This link joins a robot's shoulder to its elbow and houses a drive at each end. Sizes are in mm from the shoulder axis and the arm's mid-plane.

- Shoulder: turns between cheeks 94 apart, with face seals running at 115 to 118 diameter. The drive enters from the far side: spigot 91, seat 26 beyond the mid-plane, twelve M5 on a 100 circle.
- Elbow: parallel axis at 395. Its hub is 76 wide and folds under the arm to 165°. On the far side a gear with pilot 86 and ten M5 on a 96 circle seats at 47. On the near side a sleeve of 64, with four M3 on a 74 circle, seats at 47.
- Elbow motor: 60 square, 108 long, lying across the arm at (263, 28), its plate at 61 on the far side.
- End stops: the arm turns 111° each way from upright. Ahead, its underside meets a pad on the shoulder. Back, the shoulder's tail, 44 wide, meets a rubber pad of 60 x 25 x 10 in a recess in the arm's back. At 2° past straight the elbow's lug meets a rubber buffer of 48 x 70 x 12 on a ledge in the fork's crotch.

Cables run inside. Peak torques: 430 N m at the shoulder, 330 sideways, 200 at the elbow. Coolant spray. 1,500 a year.

A closed box resists the sideways torque best, and it hides the cables. I cast it in A356 round a sand core, with 2 mm of stock on the faces to be machined.

The hub is 140 mm in diameter and 91 mm wide, 1.5 mm clear of each cheek. A 6 mm web inside takes the drive's spigot and screws. The beam is 90 mm wide with 8 mm walls. Toward the elbow it flares to 144 mm, because the motor and its belt lie across it. Both flared sides are open for assembly and have flat rims with six M4 threads each for covers.

The fork's gap is 79 mm, 1.5 mm clear of the elbow's hub on each side. Below, it ends 230 mm from the shoulder in corners of 12 mm radius, which lead the cheeks' load into the beam. I estimate 62 MPa there under the sideways peak, against a fatigue limit of 67 MPa. That is thin, and must be tested.

CAD program (build123d, mm):

```python
"""Upper arm."""

import math
from dataclasses import dataclass
from functools import cache
from build123d import *

UPPER_ARM = 395
DATUM = {"J1": -70, "J2": 0, "J3": 90, "J4": 0, "J5": 0, "J6": 0}  # at these angles a setting pin or key goes into both links
UP = (0, 0, 1)
FAR = (0, 1, 0)
NEAR = (0, -1, 0)
AHEAD = (1, 0, 0)
BACK = (-1, 0, 0)
PITCH = {3: 0.5, 4: 0.7, 5: 0.8, 6: 1, 8: 1.25, 12: 1}
CLEAR = {3: 3.4, 4: 4.5, 5: 5.5, 6: 6.6, 8: 9, 10: 11}
STOCK = 2  # on cast faces that are machined
DRAFT = math.tan(math.radians(1.1))
LEAD = 0.5  # lead-in chamfer on bores, spigots and shaft ends
DATUM_PIN = 4
DATUM_DEEP = 6
BREATHER = (9, 2.5)  # the head of an M6 breather and drain plug


def polar(radius, angle, centre=(0, 0)):
    return centre[0] + radius * math.cos(math.radians(angle)), centre[1] + radius * math.sin(math.radians(angle))


def bolt_circle(d, count, start=0, centre=(0, 0)):
    return [polar(d / 2, start + 360 * k / count, centre) for k in range(count)]


def grid(us, vs):
    return [(u, v) for u in us for v in vs]


def on_y(y, spots):
    return [(x, y, z) for x, z in spots]


def frame(origin, z_dir, x_dir=None):
    return Plane(origin, x_dir or (FAR if z_dir in (AHEAD, BACK) else UP if z_dir[0] and not z_dir[2] else AHEAD), z_dir).location


def side(y):
    return Plane.XZ.offset(-y)


def level(z):
    return Plane.XY.offset(z)


def oblong(u0, u1, v0, v1, r):
    """The corner circles of a rounded rectangle."""
    return [(u0 + r, v0 + r, r), (u1 - r, v0 + r, r), (u1 - r, v1 - r, r), (u0 + r, v1 - r, r)]


def slanted(circles, angle, origin):
    """Circles that are given along and across a line through origin."""
    return [(*polar(v, angle + 90, polar(u, angle, origin)), r) for u, v, r in circles]


def outline(circles, grow=0.0):
    """The face that a taut band takes round circles (u, v, r), anticlockwise. A negative r is a hollow."""
    if len(circles) == 1:
        u, v, r = circles[0]
        return Face(Wire.make_circle(r + grow, Plane((u, v, 0))))
    rings = [(u, v, r + grow) for u, v, r in circles]
    normals = [math.degrees(math.atan2(b[1] - a[1], b[0] - a[0]) - math.acos((a[2] - b[2]) / math.dist(a[:2], b[:2])))
               for a, b in zip(rings, rings[1:] + rings[:1])]
    edges = []
    for k, (ring, then) in enumerate(zip(rings, rings[1:] + rings[:1])):
        turn = (normals[k] - normals[k - 1]) % 360 - (360 if ring[2] < 0 else 0)
        arc = [polar(ring[2], normals[k - 1] + turn * share, ring) for share in (0, 0.5, 1)]
        edges += [Edge.make_three_point_arc(*arc), Edge.make_line(arc[2], polar(then[2], normals[k], then))]
    return Face(Wire(edges))


def prism(plane, circles, start, end, grow=0.0, mode=Mode.ADD):
    """Extrudes an outline from plane(start) to plane(end)."""
    return extrude(plane(start) * outline(circles, grow), abs(end - start), dir=plane(end).origin - plane(start).origin, mode=mode)


def drafted(plane, circles, start, end, grow=0.0, draft=DRAFT, mode=Mode.ADD):
    """The same, narrowing toward the end."""
    return loft([plane(start) * outline(circles, grow), plane(end) * outline(circles, grow - abs(end - start) * draft)], ruled=True, mode=mode)


def crowned(circles, half, grow=0.0, draft=DRAFT, mode=Mode.ADD):
    """A side outline, half wide to each side, that swells toward the parting at y = 0."""
    return loft([side(y) * outline(circles, grow + (half - abs(y)) * draft) for y in (-half, 0, half)], ruled=True, mode=mode)


def spun(points):
    """A cutter's solid from (r, z) points."""
    return Solid.revolve(Face(Wire.make_polygon([(r, 0, z) for r, z in points])), 360, Axis.Z)


@dataclass
class Holes:
    """Like holes whose mouths look toward out. depth is that of the thread, or of the finished diameter."""
    points: list
    out: tuple
    d: float
    depth: float
    tapped: bool = False
    blind: bool = False
    reamed: bool = False
    counterbore: tuple = ()
    countersink: float = 0

    @property
    def drill(self):
        return self.d - (PITCH[self.d] if self.tapped else 0.2 * self.reamed)

    @property
    def drilled(self):
        return self.depth + self.blind * (2 * PITCH[self.d] if self.tapped else 0.8 * self.reamed)

    def cutters(self):
        r = self.d / 2
        mouth = [(r, 0.3)]
        if self.counterbore:
            mouth = [(self.counterbore[0] / 2, 2), (self.counterbore[0] / 2, -self.counterbore[1]), (r, -self.counterbore[1])]
        if self.countersink:
            mouth = [(self.countersink / 2 + 0.3, 0.3), (r, r - self.countersink / 2)]
        foot = [(r, -self.depth - 0.3), (0, -self.depth - 0.3)]
        if self.blind:
            core = [(self.drill / 2, -self.depth), (self.drill / 2, -self.drilled)] if self.tapped or self.reamed else []
            foot = [(r, -self.depth), *core, (0, -self.drilled - 0.18 * self.drill)]
        cutter = spun([(0, mouth[0][1]), *mouth, *foot])
        return [frame(point, self.out) * cutter for point in self.points]

    def threads(self):
        return [{"male": False, "d": self.d, "pitch": PITCH[self.d], "from": p, "to": Vector(p) - Vector(self.out) * self.depth}
                for p in self.points if self.tapped]


def tapped(points, out, d, depth, blind=True):
    return Holes(points, out, d, depth, tapped=True, blind=blind)


def datum_hole(point, out, through=0):
    """Takes the setting pin: through the first link, blind in the second."""
    return Holes([point], out, DATUM_PIN, through or DATUM_DEEP, blind=not through, reamed=True)


@dataclass
class Bore:
    """A round seat, opened out from the diameter that is cored or cut before. A fit has a lead-in."""
    centre: tuple
    out: tuple
    d: float
    depth: float
    cored: float = 0
    fit: bool = False

    def cutters(self):
        r = self.d / 2
        mouth = [(r + LEAD, 0), (r, -LEAD)] if self.fit else [(r, 0)]
        return [frame(self.centre, self.out) * spun([(0, 0), *mouth, (r, -self.depth), (0, -self.depth)])]


@dataclass
class Land:
    """A flat milled down to plane(at), within a rounded rectangle; high is what stood above it."""
    plane: object
    at: float
    out: tuple
    circles: list
    high: float = STOCK

    def cutters(self):
        return [Solid.extrude(self.plane(self.at) * outline(self.circles), Vector(self.out) * (self.high + 1))]


def machine(cuts):
    """Takes lands, bores and holes out of the part being built."""
    for cut in cuts:
        add(cut.cutters(), mode=Mode.SUBTRACT)


def pair(centre, angle=0):
    """The two screws of a cable bracket."""
    return bolt_circle(12, 2, angle, centre)


GEAR32_LONG = 44
SPLINE32_D = 110
INNER32 = bolt_circle(100, 12, 15)
HOUSING_D, HOUSING_SEAT = 91, GEAR32_LONG + 10
WEEP_Z = -48
J2_OUTPUT_Y = 80
WEB_T = 6  # under each size 32 drive
HUB_R, HUB_HALF, HUB_MOUTH = 70, 45.5, 112  # the upper arm's hub
TAIL_HALF = 22
J2_DATUM_R, J2_DATUM_ANGLE = 81, 121  # on the shoulder
J3_SPOT = (UPPER_ARM, 0)
ARM_HALF, ARM_EDGE, ARM_WALL = 45, 12, 8
ARM_SIDE = [(0, 0, 67), (68, -88, -40), (262, -6, 14), (262, 53, 14)]
FORK_IN, FORK_OUT, FORK_SEAT, FORK_WALL, FORK_CHEEK = 39.5, 72, 47, 4, 6
FORK_RIM = [(*J3_SPOT, 67), (261, 25, 43)]
FORK_ROOT = [(*J3_SPOT, 69), (238, 22, 48)]
J3_BELT_SPAN = 135
J3_BELT_ANGLE = -12
J3_MOTOR_SPOT, J3_MOTOR_Y = polar(-J3_BELT_SPAN, J3_BELT_ANGLE, J3_SPOT), 61
FORK_GAP = [(238, -36.5, 20), (238, -100, 10), (490, -100, 10), (490, 100, 10), (292, 100, 10), (292, 12, -13)]  # takes the folded elbow
FORK_GAP_PLAN = oblong(230, 520, -FORK_IN, FORK_IN, 12)  # its round corners blend the cheeks into the beam's underside
ARM_PAD_SEAT, ARM_PAD_SLOPE, TAIL_ROOM_HALF = (207, 47), 11, TAIL_HALF + 3  # a recess in the back takes the shoulder's tail
TAIL_ROOM = slanted(oblong(-125, 6, 0, 40, 3), -ARM_PAD_SLOPE, ARM_PAD_SEAT)
BUFFER_R = 62.5
BUFFER_ANGLE = 150
LEDGE = slanted([(BUFFER_R + 3.5, 3, 3), (118, 3, 3), (94, 24, 3)], BUFFER_ANGLE, J3_SPOT)  # under the buffer
LEDGE_ROOM = [(288, 30, 3), (322, 33, 2), (288, 51, 3)]
ARM_COVER_SPOTS = [polar(60, angle, J3_SPOT) for angle in (83, -17, -115)] + [(288, -23), (224, 31), (315, 60)]
GEAR25_D = 107
GEAR25_PILOT = 86
OUTER25 = bolt_circle(96, 10)
J3_PLATE_SLOTS = grid((44, 60), (-27, 27))
J3_PLATE_SPOTS = [polar(v, J3_BELT_ANGLE + 90, polar(u, J3_BELT_ANGLE, J3_MOTOR_SPOT)) for u, v in J3_PLATE_SLOTS]
SLEEVE_D, SLEEVE_FLANGE, SLEEVE_SPOTS = 64, 82, bolt_circle(74, 4, 45)
ARM_BRACKET, ARM_EARTH, ARM_EARTH_Y = (322, 32), (346, 46), -50
J3_DATUM_R, J3_DATUM_ANGLE, J3_DATUM_Y = 50, -150, -55  # on the upper arm, under the cable cover
J2_DATUM, J3_DATUM = polar(J2_DATUM_R, J2_DATUM_ANGLE + DATUM["J2"] - 90), polar(J3_DATUM_R, J3_DATUM_ANGLE, J3_SPOT)
J3_GEAR_HOLES = tapped(on_y(FORK_SEAT, [(UPPER_ARM + u, v) for u, v in OUTER25]), FAR, 5, FORK_SEAT - FORK_IN, blind=False)
J3_PLATE_HOLES = tapped(on_y(J3_MOTOR_Y, J3_PLATE_SPOTS), FAR, 4, 9)
SLEEVE_HOLES = tapped(on_y(-FORK_SEAT, [(UPPER_ARM + u, v) for u, v in SLEEVE_SPOTS]), NEAR, 3, FORK_SEAT - FORK_IN, blind=False)
ARM_NEAR_HOLES = tapped(on_y(-FORK_OUT, ARM_COVER_SPOTS), NEAR, 4, 8.5)
ARM_FAR_HOLES = tapped(on_y(FORK_OUT, ARM_COVER_SPOTS), FAR, 4, 8.5)
ARM_BRACKET_HOLES = tapped(on_y(-FORK_SEAT, pair(ARM_BRACKET)), NEAR, 3, 5.5)
ARM_EARTH_HOLE = tapped(on_y(ARM_EARTH_Y, [ARM_EARTH]), NEAR, 4, 6)
FORK_PLUG_HOLE = tapped([(334, FORK_IN + FORK_CHEEK, 57)], FAR, 6, FORK_CHEEK, blind=False)  # the closed arm is leak-tested through it; plugged in use
J3_DATUM_PLUG_HOLE = tapped(on_y(J3_DATUM_Y, [J3_DATUM]), NEAR, 5, 6.5)
HUB_WEB_Y, HUB_FLAT = J2_OUTPUT_Y - HOUSING_SEAT, -HUB_R - 0.2
J2_LEAK_OFF = tapped([(HUB_FLAT + BREATHER[1], J2_OUTPUT_Y + WEEP_Z, 0)], BACK, 6, 12.5, blind=False)  # at the hub's low side
UPPER_ARM_CUTS = [
    Land(side, FORK_OUT, FAR, oblong(195, 480, -85, 85, 11)),
    Land(side, -10, FAR, oblong(-HUB_R - 24, HUB_FLAT, -22, 22, 11), 56),  # a small flat where the casting gate comes off
    Land(side, HUB_WEB_Y, FAR, oblong(-HUB_R - 12, HUB_FLAT + BREATHER[1], -10.5, 10.5, 5.5), HUB_HALF + STOCK - HUB_WEB_Y),  # sinks the leak-off's plug
    Bore((0, HUB_HALF + STOCK, 0), FAR, 2 * HUB_R + 4, STOCK, cored=104),
    Bore((0, HUB_HALF, 0), FAR, SPLINE32_D + 1, HUB_HALF - HUB_WEB_Y, cored=84),
    Bore((0, HUB_WEB_Y, 0), FAR, HOUSING_D, WEB_T + STOCK + 0.5, cored=84, fit=True),
    Holes(on_y(HUB_WEB_Y, INNER32), FAR, CLEAR[5], WEB_T + STOCK),
    Bore((UPPER_ARM, FORK_OUT, 0), FAR, GEAR25_D + 2, FORK_OUT - FORK_SEAT, cored=80),
    Bore((UPPER_ARM, FORK_SEAT, 0), FAR, GEAR25_PILOT, FORK_SEAT - FORK_IN + 0.5, cored=80, fit=True),
    J3_GEAR_HOLES,
    *[Bore((x, J3_MOTOR_Y + STOCK, z), FAR, 13, STOCK) for x, z in J3_PLATE_SPOTS],
    J3_PLATE_HOLES,
    ARM_FAR_HOLES,
    FORK_PLUG_HOLE,
    datum_hole(*on_y(ARM_HALF, [J2_DATUM]), FAR),
    Land(side, -FORK_OUT, NEAR, oblong(195, 480, -85, 85, 11)),
    Bore((0, -HUB_HALF - STOCK, 0), NEAR, 2 * HUB_R + 4, STOCK, cored=104),
    Bore((0, -HUB_HALF, 0), NEAR, HUB_MOUTH, 12, cored=104),
    Bore((0, HUB_WEB_Y - WEB_T - STOCK, 0), NEAR, HUB_MOUTH - 2, STOCK, cored=84),
    Bore((UPPER_ARM, -FORK_SEAT - STOCK, 0), NEAR, SLEEVE_FLANGE + 2, STOCK, cored=58),
    Bore((UPPER_ARM, -FORK_SEAT, 0), NEAR, SLEEVE_D, FORK_SEAT - FORK_IN + 0.5, cored=58, fit=True),
    SLEEVE_HOLES,
    Land(side, -FORK_SEAT, NEAR, oblong(307, 337, 20, 41, 5.5)),
    ARM_BRACKET_HOLES,
    Bore(*on_y(ARM_EARTH_Y - STOCK, [ARM_EARTH]), NEAR, 14, STOCK),
    ARM_EARTH_HOLE,
    ARM_NEAR_HOLES,
    J3_DATUM_PLUG_HOLE,
    datum_hole(*J3_DATUM_PLUG_HOLE.points, NEAR, -J3_DATUM_Y - FORK_IN),
    J2_LEAK_OFF,
]


def arm_beam(inset):
    with BuildPart() as beam:
        crowned(ARM_SIDE, ARM_HALF - inset, -inset)
        fillet(beam.faces().filter_by(Axis.Y).edges(), ARM_EDGE - inset)
    return beam.part


def arm_fork(root_inset, rim_inset):
    """The fork flares from the beam's sides out to the covers' rims."""
    rim, root = FORK_OUT + STOCK, ARM_HALF - 5
    rows = [(-rim, FORK_RIM, -rim_inset), (-root, FORK_ROOT, -root_inset), (0, FORK_ROOT, root * DRAFT - root_inset),
            (root, FORK_ROOT, -root_inset), (rim, FORK_RIM, -rim_inset)]
    return loft([side(y) * outline(circles, grow) for y, circles, grow in rows], ruled=True)


@cache
def upper_arm_outside():
    with BuildPart() as arm:
        add(arm_beam(0))
        crowned([(0, 0, HUB_R)], HUB_HALF + STOCK)
        arm_fork(0, 0)
    return arm.part


@cache
def upper_arm_core():
    with BuildPart() as core:
        add(arm_beam(ARM_WALL))
        arm_fork(FORK_WALL + 0.5, FORK_WALL)
        prism(side, FORK_GAP, -FORK_IN - FORK_CHEEK, FORK_IN + FORK_CHEEK, FORK_WALL, mode=Mode.SUBTRACT)
        prism(side, TAIL_ROOM, -TAIL_ROOM_HALF - 6, TAIL_ROOM_HALF + 6, 7, mode=Mode.SUBTRACT)
        prism(side, [(0, 0, 64)], HUB_WEB_Y - WEB_T - STOCK, ARM_HALF, mode=Mode.SUBTRACT)  # the J2 drive's seat
        for way, seat in ((1, 56), (-1, 44)):
            prism(side, [(*J3_SPOT, seat)], 0, way * (FORK_SEAT + STOCK), mode=Mode.SUBTRACT)
            for spot in ARM_COVER_SPOTS:
                prism(side, [(*spot, 5)], way * (FORK_OUT - 12), way * (FORK_OUT + STOCK), mode=Mode.SUBTRACT)
        for spot in J3_PLATE_SPOTS:
            drafted(side, [(*spot, 9)], FORK_IN, J3_MOTOR_Y + STOCK, draft=0.15, mode=Mode.SUBTRACT)
        prism(side, [(*spot, 5) for spot in pair(ARM_BRACKET)], -FORK_IN, -FORK_SEAT - STOCK, mode=Mode.SUBTRACT)
        prism(side, [(*ARM_EARTH, 5.5)], -FORK_IN, ARM_EARTH_Y - STOCK, mode=Mode.SUBTRACT)
        prism(side, [(*J2_DATUM, 6)], ARM_HALF, ARM_HALF - DATUM_DEEP - 5, mode=Mode.SUBTRACT)
        prism(side, [(*J3_DATUM, 6.5)], -FORK_IN, J3_DATUM_Y, mode=Mode.SUBTRACT)
        prism(side, LEDGE_ROOM, 3 - FORK_IN, FORK_IN - 3)
        prism(side, [(0, 0, HUB_MOUTH / 2 - STOCK)], 0, -HUB_HALF - STOCK)
        prism(side, [(0, 0, HOUSING_D / 2 - STOCK)], 0, HUB_HALF)
        prism(side, [(0, 0, SPLINE32_D / 2 - STOCK)], HUB_WEB_Y + STOCK, HUB_HALF + STOCK)
        prism(side, [(*J3_SPOT, GEAR25_PILOT / 2 - STOCK)], FORK_IN - 1, FORK_OUT)
        prism(side, [(*J3_SPOT, SLEEVE_D / 2 - STOCK)], 1 - FORK_IN, -FORK_OUT)
    return core.part


@cache
def upper_arm_gaps():
    """The fork's gap and the recess in the back."""
    with BuildPart() as gaps:
        prism(side, FORK_GAP, -FORK_OUT, FORK_OUT)
        prism(level, FORK_GAP_PLAN, -120, 120, mode=Mode.INTERSECT)
        prism(side, LEDGE, -FORK_IN, FORK_IN, mode=Mode.SUBTRACT)
        prism(side, TAIL_ROOM, -TAIL_ROOM_HALF, TAIL_ROOM_HALF)
    return gaps.part


with BuildPart() as arm:
    add(upper_arm_outside())
    add(upper_arm_gaps(), mode=Mode.SUBTRACT)
    add(upper_arm_core(), mode=Mode.SUBTRACT)
    machine(UPPER_ARM_CUTS)

result = arm.part
```
